Two long stabilising arms hinge at the tail, between a pair of these plates set 52 apart. Both plates hang on one upright 60 mm square post; take its centre as the datum.

The arms' 25 mm pins stand 108 behind it, 60 to either side. Each arm is held at 0, 40 or 70 degrees out from straight back by a 12 mm pin, 50 from its hinge. 20 mm posts at the same radius stand at -44 and 114 degrees and end the swing. A foot 640 from the hinge pushes up with as much as 8 kN.

Watch the rear tyres. They steer about points 82 ahead of the post and 220 to either side, and each sweeps a circle of 171 radius. People handle the arms here by hand, in mud and rain. We need 240 plates a year.

The tyres' sweep shapes this plate. It has to be wide behind, where the two hinges are, and narrow at the post, where the wheels swing in. So each side has a hollow of 40 radius between the post and the hinge. With a 68 radius round each pin the plate keeps about 9 clear of the sweep.

Tipping of an arm loads the two plates in their own planes: 8 kN x 640 / 62 = 83 kN at the pin. On 10 mm plate the hole bears 83 kN / (25 x 10) = 330 MPa, just under the yield of S355, so I wouldn't go thinner.

The post passes through a 60.4 square hole with about 12 of plate left in front of it, and is welded all round. Lock holes are 12.5 and the stop posts' holes 20.4. The outline and holes are laser-cut and the piece is tumbled, because hands reach in here. The hinge bores are cut at 24, not at the 25 drawn, and reamed to 25 through both plates after welding.

The model, in CadQuery:

```python
"""Rear hinge plate. x runs to the rear from the front axle: the post's centre, the brief's datum, lies at x = 1802, y = 0."""

from math import asin, atan2, cos, degrees, dist, radians, sin
import cadquery as cq

WELD_PLAY = 0.4  # of a boss or post in the hole that it is welded into
TAIL_POST_X = 1802
TAIL_POST = 60
ARM = 50
HINGE_T = 10
HINGE_R = 68
HINGE_PIN = 25
LOCK_R = 50
LOCK_HOLE = 12.5
POST_D = 20
POST_ANGLE = degrees(asin((ARM + POST_D) / 2 / LOCK_R))
REAR_HINGE = (1910, 60), (0, 40, 70)


def polar(radius, angle, about=(0, 0)):
    return about[0] + radius * cos(radians(angle)), about[1] + radius * sin(radians(angle))


def bearing_to(a, b):
    """The heading from a to b, in degrees."""
    return degrees(atan2(b[1] - a[1], b[0] - a[0]))


def lock_holes(hinge):
    return [polar(LOCK_R, heading, hinge[0]) for heading in hinge[1]]


def stop_posts(hinge):
    """The two posts that end an arm's swing."""
    return [polar(LOCK_R, min(hinge[1]) - POST_ANGLE, hinge[0]), polar(LOCK_R, max(hinge[1]) + POST_ANGLE, hinge[0])]


def mirrored(points):
    return [(x, side * y) for side in SIDES for x, y in points]


SIDES = (-1, 1)  # near, far


def belted(*wheels):
    """An outline like a belt laid counter-clockwise round circles (x, y, radius); a negative radius is a hollow."""
    spans = []
    for a, b in zip(wheels, (*wheels[1:], wheels[0])):
        heading = bearing_to(a, b) + degrees(asin((a[2] - b[2]) / dist(a[:2], b[:2])))
        spans.append((polar(a[2], heading - 90, a), polar(b[2], heading - 90, b)))
    outline = cq.Workplane("XY").moveTo(*spans[0][0])
    for span, following in zip(spans, (*spans[1:], spans[0])):
        outline = outline.lineTo(*span[1]).tangentArcPoint(following[0], relative=False)
    return outline.close()


x, y = REAR_HINGE[0]
result = (
    belted((1768, 34, 8), (1768, -34, 8), (1798, -90, -40), (x, -y, HINGE_R), (x, y, HINGE_R), (1798, 90, -40))
    .pushPoints([(TAIL_POST_X, 0)])
    .rect(TAIL_POST + WELD_PLAY, TAIL_POST + WELD_PLAY)
    .pushPoints(mirrored([REAR_HINGE[0]]))
    .circle(HINGE_PIN / 2)
    .pushPoints(mirrored(lock_holes(REAR_HINGE)))
    .circle(LOCK_HOLE / 2)
    .pushPoints(mirrored(stop_posts(REAR_HINGE)))
    .circle((POST_D + WELD_PLAY) / 2)
    .extrude(HINGE_T)
)
```
